Design the shaft that carries the scriber's cutter and lets it ride up on the sheet.

Zero is the shoulder resting on the cutter holder; z is up, handle down.
- Holder: 3.00 mm socket, 9 mm deep. It must come off by dropping 7 mm. An M2.5 screw at z −3, from +y, stops at y 1.0.
- Spacer: 4.00 mm bore, z 0.8 to 5. It holds up the spring and must stay on without the holder.
- Quill: 4.00 mm bore from z 21 to 66, then 3.3 mm to z 82.2. The shaft slides here and must stop after rising 1.5 mm.
- Handle: 3.3 mm hole; the shaft hangs from its top face at z 86.
- Grip: its cavity ends at z 90.

The spring pulls down with up to 67 N. A hand leaning on the handle puts up to 133 N across the holder, 31.5 mm below the quill's mouth. Dry room, glass dust, isopropanol. Quantity: 200 a year.

Bending decides the material. At the quill's mouth a 3.98 mm shaft has a section modulus of 6.2 mm³, so 133 x 31.5 / 6.2 = 676 MPa. Annealed 420 stainless yields at about 345 MPa and would stay bent. The shaft is therefore turned from 420, hardened to 48 HRC and ground.

The 3.98 mm length slides in the quill with 0.02 mm of play. Below z 5 it grows to 4.02 mm, a press fit that keeps the spacer and spring on when the cutter is off.

At z 64.5 a 3.8 mm step drops to the 3 mm tail. After 1.5 mm of rise the step meets the end of the quill's 4 mm bore, as it cannot enter the 3.3 mm hole.

An E-clip in a 2.3 mm groove hangs the shaft on the handle: at most 67 / 4.15 = 16 MPa at the root. The tail ends at z 87.9, so 0.6 mm stays free in the grip at full rise.

The spigot is 2.96 mm across and 7 mm long. A flat at y 1.0 takes the screw and keeps the holder from turning.

The part in build123d (millimetres):

```python
"""Shaft. z = 0 is the shoulder that sits on the cutter holder."""

from build123d import *

PLATE_T = 4
UNDERLAY_T = 1
FACING_T = 0.5
TABLE_Z = UNDERLAY_T + PLATE_T + FACING_T
CUTTER_L = 26
SPIGOT_D = 3
SPIGOT_L = 7
FLAT_W = 3
FLAT_Y = 1
LOCK_DROP = 3
SLIDE_Z = 80
PITCH = 0.5
HEIGHT_SET = FORCE_SET = PITCH  # both dials stand at one turn
UNDER_ZERO = PITCH  # a spare turn, so that zero can be set with the wheel on the table
DIAL_H = 11
HUB_H = 5
QUILL_BORE_L = 45
FORCE_FLOOR = 1.5
POINTER_T = 1.5
SPACER_T = 1.2
SPRING_L = 15.5
SPACER_PILOT_L = 3
CAM_T = 4
CAM_GAP = 0.2
CONE_H = 7.8
SHAFT_D = 4
SHAFT_TOP = 1.9
TAIL_D = 3
STEP_D = 3.8
STEP_L = 1
FLOAT = 1.5
SHAFT_CLIP, CLIP_PLAY = (2.3, 6, 0.6), 0.05  # DIN 6799
TENON_H = 9
SCALE_T = 0.8
RUN = 0.04
CLOSE = 0.02
SPACER_PRESS = 0.02
EDGE = 0.3
HOLDER_Z = TABLE_Z + HEIGHT_SET + CUTTER_L
SPRING_Z = HOLDER_Z + SCALE_T + SPACER_T
POINTER_Z = SPRING_Z + SPRING_L
FORCE_Z = POINTER_Z + POINTER_T
QUILL_Z = FORCE_Z + FORCE_FLOOR + FORCE_SET
DIAL_Z = SLIDE_Z + UNDER_ZERO + HEIGHT_SET
CAM_Z = DIAL_Z + HUB_H + DIAL_H
CONE_Z = CAM_Z + CAM_T + CAM_GAP
GRIP_Z = CONE_Z + CONE_H
SHAFT_L, SHAFT_STEP, SHAFT_SEAT_L = GRIP_Z + TENON_H - HOLDER_Z, QUILL_Z + QUILL_BORE_L - FLOAT - HOLDER_Z, SPRING_Z + SPACER_PILOT_L - HOLDER_Z
UP, DOWN = (Align.CENTER, Align.CENTER, Align.MIN), (Align.CENTER, Align.CENTER, Align.MAX)


def ring(outside, bore, length):
    with BuildPart() as piece:
        Cylinder(outside / 2, length, align=UP)
        Hole(bore / 2)
    return piece.part


def clip_groove(size, top):
    """The groove of an E-clip that bears on its upper flank."""
    root, outside, thickness = size
    return Pos(0, 0, top - thickness - CLIP_PLAY) * ring(outside, root, thickness + CLIP_PLAY)


with BuildPart() as shaft:
    Cylinder(TAIL_D / 2, SHAFT_L + SHAFT_TOP, align=UP)
    Cylinder(STEP_D / 2, SHAFT_STEP, align=UP)
    Cylinder((SHAFT_D - CLOSE) / 2, SHAFT_STEP - STEP_L, align=UP)
    Cylinder((SHAFT_D + SPACER_PRESS) / 2, SHAFT_SEAT_L, align=UP)
    Cylinder((SPIGOT_D - RUN) / 2, SPIGOT_L, align=DOWN)
    chamfer(shaft.edges().sort_by(Axis.Z)[0], EDGE)
    add(clip_groove(SHAFT_CLIP, SHAFT_L + SHAFT_CLIP[2]), mode=Mode.SUBTRACT)
    with Locations((0, FLAT_Y + SPIGOT_D / 2, -LOCK_DROP)):
        Box(SPIGOT_D, SPIGOT_D, FLAT_W, mode=Mode.SUBTRACT)

result = shaft.part
```
